This shaft takes torque from a gear to the coupling of a valve drive. It turns a quarter turn back and forth, in air up to 40 °C, unpainted. Quantity: 400 a year.

Positions run from the housing's front face, away from the valve:
- coupling hub, 8 mm clamp bore: 8.7 to 17.2 mm
- front ball bearing, bore 8: 18 to 24 mm, then a 0.5 mm shim and a 0.9 mm retaining clip, size 7
- two cams, bore 8, held by set screws: 26.2 to 39 mm
- gear, bore 8: 39 to 56.5 mm, with a 3 mm cross pin at 43.5 mm
- rear ball bearing, bore 6: 58 to 63 mm

A spring washer pushes the rear bearing toward the valve with 20 N. The shaft must pass this on to the front bearing's inner ring. It goes in from the valve side, after bearings, cams and gear are in place.

With the motor stalled it carries 3.2 N m, and the teeth push sideways with 114 N at 54 mm. Stay between 8.6 and 63.8 mm.

The shaft has to slide through the front bearing, cams and gear in place, so it keeps one diameter, 7.99 mm, from the coupling to the rear bearing. There it steps down to 5.99 mm. The 1 mm shoulder takes the washer's 20 N from the rear inner ring, and the clip near the front hands it through the shim to the front bearing. Both bearings are then preloaded, without threads or nuts.

I turn it from 303 stainless, which cuts and drills easily and needs no plating in this air. The bearing seats are ground, because both bearings have to slide on with only about 0.01 mm of play.

The clip's groove leaves a 7 mm core. At stall that sees 3,200 / (π × 7³ / 16) = 48 MPa, and the section drilled for the 3 mm gear pin is about as highly stressed. Plain 303 bears that without heat treatment. The pin goes right through, so the gear can't slip and lose the valve's position as a set screw might.

The model, in build123d:

```python
"""Drive shaft."""

from build123d import *

RUN = 0.05
SNUG = 0.01
END_PLAY = 0.1
EDGE = 0.3
LIP_R = 0.2
SHAFT_D = 8
MOTOR_FACE = 65
MOTOR_WALL = 7
BEARING_WALL = 22.5
BACK = MOTOR_FACE - MOTOR_WALL
REAR_BEARING = (6, 8.9, 15, 5)
FLANGE_T = 1.5
GEAR_X = 56.5
GEAR_PIN_D = 3
GEAR_PIN_AT = 13
HUB = (25, 8.5, 3, 8)
SLIDER_L = 11
COUPLING_X = -11
SLIDER_X = COUPLING_X + HUB[1] + END_PLAY
SHIM_T = 0.5
CLIP = (7, 0.9, 14)
SHAFT_X, SHAFT_END, SHIM_X = SLIDER_X + SLIDER_L + END_PLAY, BACK + REAR_BEARING[3], BEARING_WALL + FLANGE_T
CLIP_X = SHIM_X + SHIM_T
CENTRE = [(0, 0)]
DOWN = (Align.CENTER, Align.CENTER, Align.MAX)


def step(d, z0, z1, start=0, end=0):
    """One diameter of a turned profile, as (r, z), with a chamfer at its start or end."""
    r = d / 2
    return [(r - start, z0)] * bool(start) + [(r, z0 + start), (r, z1 - end)] + [(r - end, z1)] * bool(end)


DRIVE_SHAFT = step(SHAFT_D - SNUG, SHAFT_X, BACK, EDGE, EDGE) + step(REAR_BEARING[0] - SNUG, BACK, SHAFT_END, end=EDGE)


def turned(profile, lips=()):
    with BuildSketch(Plane.XZ) as half:
        Polygon((0, profile[0][1]), *profile, (0, profile[-1][1]), align=None)
        for point in lips:
            fillet(half.vertices().sort_by_distance((*point, 0))[0], LIP_R)
    return revolve(half.sketch, Axis.Z)


def ring(bore, outside, z, width, mode=Mode.ADD):
    with BuildSketch(Plane.XY.offset(z)) as face:
        Circle(outside / 2)
        Circle(bore / 2, mode=Mode.SUBTRACT)
    extrude(face.sketch, width, mode=mode)


def holes(plane, places, d, depth):
    with Locations(plane), Locations(*places):
        Cylinder(d / 2, depth, align=DOWN, mode=Mode.SUBTRACT)


def radial(z, r, angle=90):
    """The place of the outer end of a radial screw or pin."""
    return Rot(0, 0, angle) * Pos(r, 0, z) * Rot(0, 90, 0)


with BuildPart() as shaft:
    turned(DRIVE_SHAFT)
    ring(CLIP[0], SHAFT_D, CLIP_X - RUN, CLIP[1] + RUN, Mode.SUBTRACT)
    holes(radial(GEAR_X - GEAR_PIN_AT, SHAFT_D / 2), CENTRE, GEAR_PIN_D, SHAFT_D)

result = shaft.part
```
